The gun is sold unboxed, so it needs something that carries a 70 x 35 mm label and comes off by hand, without a tool. It goes on the push rod, in the empty space for the cartridge.

Take the rod's axis as datum. The rod is smooth hexagon bar, 7.94 mm across flats, with flats above and below; its other flats face sideways, 30 degrees up or down. Two rails run parallel to it, above and below, with their inner faces 25.5 mm from the axis. Your part has to go on and come off sideways between them, and mustn't stand out more than 27 mm to the side.

It carries no load but its own weight, and has to stay put on a shop shelf. It is thrown away after the sale. 100,000 a year.

For something that is thrown away, one piece of 0.5 mm board is enough, cut on a steel-rule die and folded once.

The panel is 77.5 x 40.5 mm, so the label fits with a margin. It lies against one of the rod's sloping flats, which holds it at a steady angle. Tilted like that, it stays between the rails.

At one end an 18 mm flap is folded by 70 degrees across the rod, with a slot that makes it a fork. The panel is tilted by 30 degrees but has to move straight sideways, so the slot slants to match. Its width is 8.7 mm along the panel, which is 8.7 x cos 30 = 7.53 mm square to its run, 0.4 mm less than the rod's 7.94 mm. A steel-rule die cuts to about 0.25 mm either way, so at least 0.15 mm of pinch is left. With 9.1 mm along the panel the slot would be 9.1 x cos 30 = 7.88 mm, only 0.06 mm less than the rod, and many cards would sit loose. The prongs pinch the upper and lower flats and hold the card until it is pulled off.

CAD program (OpenSCAD, mm):

```openscad
// Card. Its back lies on z = 0, and the fold begins at x = 0.
//
// The rod's axis runs along x at y = 0, z = -3.97. The card is drawn untilted: on the gun
// +y points up, leaning 30 degrees toward the label's side.

$fn = 96;

EPS = 0.01; // overlap of joined solids
THROUGH = 60; // reach of the solids that only trim
CARD_L = 77.5;
CARD_EDGES = [-23, 17.5];
CARD_T = 0.5;
CARD_TILT = 30;
FLAP_L = 18;
FLAP_ANGLE = 70;
FLAP_R = 2;
FORK_W = 8.7;
FORK_L = 2.8; // from there the slot runs on along two flats of the rod, and pinches them
FORK_END = -(FLAP_L - FORK_L) * sin(FLAP_ANGLE) * tan(CARD_TILT);

// Corners (x, y, radius), anticlockwise; the roots reach EPS into the bend.
PRONGS = [
    [
        [EPS, CARD_EDGES[1], 0],
        [0, CARD_EDGES[1], 0],
        [-FLAP_L, 12, 8],
        [-FLAP_L, FORK_END + FORK_W / 2, 1],
        [-FORK_L, FORK_W / 2, 0],
        [EPS, FORK_W / 2, 0]
    ],
    [
        [EPS, -FORK_W / 2, 0],
        [-FORK_L, -FORK_W / 2, 0],
        [-FLAP_L, FORK_END - FORK_W / 2, 2],
        [0, CARD_EDGES[0], 0],
        [EPS, CARD_EDGES[0], 0]
    ]
];

function xy(corner) = [corner[0], corner[1]];
function unit(v) = v / norm(v);

// Points of the arc of radius r that rounds corner p between its neighbours a and b.
function rounded(p, a, b, r) =
    r == 0 ? [p] :
    let (
        u = unit(a - p),
        v = unit(b - p),
        half = acos(u * v) / 2,
        inward = unit(u + v),
        centre = p + inward * r / sin(half),
        middle = atan2(-inward[1], -inward[0]),
        reach = 90 - half,
        n = ceil(reach * $fn / 180)
    )
    [for (i = [0 : n])
        let (angle = middle + reach * (2 * i / n - 1))
        centre + r * [cos(angle), sin(angle)]];

// A flat plate, CARD_T thick, through corners (x, y, radius).
module plate(corners) {
    n = len(corners);
    linear_extrude(CARD_T)
        polygon([
            for (i = [0 : n - 1])
                each rounded(
                    xy(corners[i]),
                    xy(corners[(i + n - 1) % n]),
                    xy(corners[(i + 1) % n]),
                    corners[i][2]
                )
        ]);
}

low = CARD_EDGES[0];
high = CARD_EDGES[1];

module bend() {
    translate([0, 0, -FLAP_R])
        rotate([-90, 0, 0])
            rotate([0, 0, -90 - FLAP_ANGLE])
                rotate_extrude(angle = FLAP_ANGLE)
                    translate([FLAP_R, low])
                        square([CARD_T, high - low]);
}

module slot() {
    translate([-THROUGH, -FORK_W / 2, -THROUGH / 2])
        cube([THROUGH, FORK_W, THROUGH]);
}

module card() {
    difference() {
        union() {
            translate([-EPS, low, 0])
                cube([CARD_L + EPS, high - low, CARD_T]);
            bend();
        }
        slot();
    }
    for (prong = PRONGS)
        translate([0, 0, -FLAP_R])
            rotate([0, -FLAP_ANGLE, 0])
                translate([0, 0, FLAP_R])
                    plate(prong);
}

card();
```
